A router spindle has to be mounted on a robot's flat tool plate. The spindle is screwed to this part first; then both go onto the plate together.

Datum: the plate's centre, x across, y up, toward the spindle's top.
- Plate: 262 × 126 mm, flat, with six M8 bolts standing out of it at x ±96, y −40, 0 and 40. Their nuts go on from the spindle's side.
- Spindle: back face 84 mm wide, from y −60 upward, with four M6 threads, 12 mm deep, at x ±28, y −43 and 67.
- Cutting force: up to 390 N in any direction at the cutter's tip, at y −227.
- The spindle must not shift when the plate is unbolted.
- Foam dust, indoors; 600 a year.

The spindle's screws go in from the back, where the tool plate will lie, so their heads must be sunk. That sets the middle pad: 7 mm for the heads and 10 mm of grip make 17 mm. M6 × 20 screws then reach 10 mm into the spindle.

The pad is as wide as the spindle, 84 mm. Beside it two wings, 7 mm thick, take the M8 bolts and leave the nuts open to a spanner. The wings span 250 × 120 mm. Only the pad runs on to y 86, round the upper screws.

A force that pulls the cutter away from the plate tips the part about the wings' upper edge, with 390 × 0.287 = 112 Nm. Over the 100 mm from there to the two lowest bolts, that is 560 N at each. A 40 mm strip of wing, 54 mm long, sees 560 × 54 × 6 / (40 × 7²) = 93 MPa, against about 275 for 6061-T6.

It is milled from plate, since the steps are few and both faces must be flat. The edges are broken and the part is painted.

CAD program (CadQuery, mm):

```python
"""Spindle bracket."""

import cadquery as cq

CLEARANCE = {3: 3.4, 4: 4.5, 5: 5.5, 6: 6.6, 8: 9, 10: 11, 12: 13.5, 16: 17.5}
ADAPTER = (14, 262, 126)
BRACKET_WING, BRACKET_WIDE, BRACKET_HIGH, BRACKET_TOP, WING_BOLT_Y, WING_BOLT_STEP = 7, 250, 120, 86, 96, 40
SPINDLE_BACK = 31
SPINDLE_WIDE = 84
SPINDLE_FOOT = -60


def underside(x=0, y=0):
    return cq.Workplane(cq.Plane(origin=(x, y, 0), xDir=(1, 0, 0), normal=(0, 0, -1)))


BRACKET_THICK = SPINDLE_BACK - ADAPTER[0]
WING_TOP = SPINDLE_FOOT + BRACKET_HIGH
BRACKET_OUTLINE = [
    (BRACKET_WIDE / 2, SPINDLE_FOOT),
    (BRACKET_WIDE / 2, WING_TOP),
    (SPINDLE_WIDE / 2, WING_TOP),
    (SPINDLE_WIDE / 2, BRACKET_TOP),
    (-SPINDLE_WIDE / 2, BRACKET_TOP),
    (-SPINDLE_WIDE / 2, WING_TOP),
    (-BRACKET_WIDE / 2, WING_TOP),
    (-BRACKET_WIDE / 2, SPINDLE_FOOT),
]

# outer corners, then the two inner corners between wings and spindle pad
bracket = (
    cq.Workplane("XY")
    .polyline(BRACKET_OUTLINE)
    .close()
    .extrude(BRACKET_THICK)
    .edges("|Z and (<X or >X or >Y)")
    .fillet(2)
    .edges("|Z")
    .edges(
        cq.selectors.BoxSelector(
            (-SPINDLE_WIDE / 2 - 1, WING_TOP - 1, 0),
            (SPINDLE_WIDE / 2 + 1, WING_TOP + 1, BRACKET_THICK),
        )
    )
    .fillet(7)
)

# wings
bracket = bracket.cut(
    cq.Workplane("XY", origin=(0, 0, BRACKET_WING))
    .rarray(SPINDLE_WIDE + 100, 1, 2, 1)
    .rect(100, 200)
    .extrude(BRACKET_THICK)
)

# spindle screws and their seats
bracket = (
    bracket.copyWorkplane(underside(0, 12))
    .rarray(56, 110, 2, 2)
    .cboreHole(CLEARANCE[6], 11, 7)
)

# wing bolts
bracket = (
    bracket.copyWorkplane(underside())
    .rarray(2 * WING_BOLT_Y, WING_BOLT_STEP, 2, 3)
    .hole(CLEARANCE[8])
)

result = bracket
```
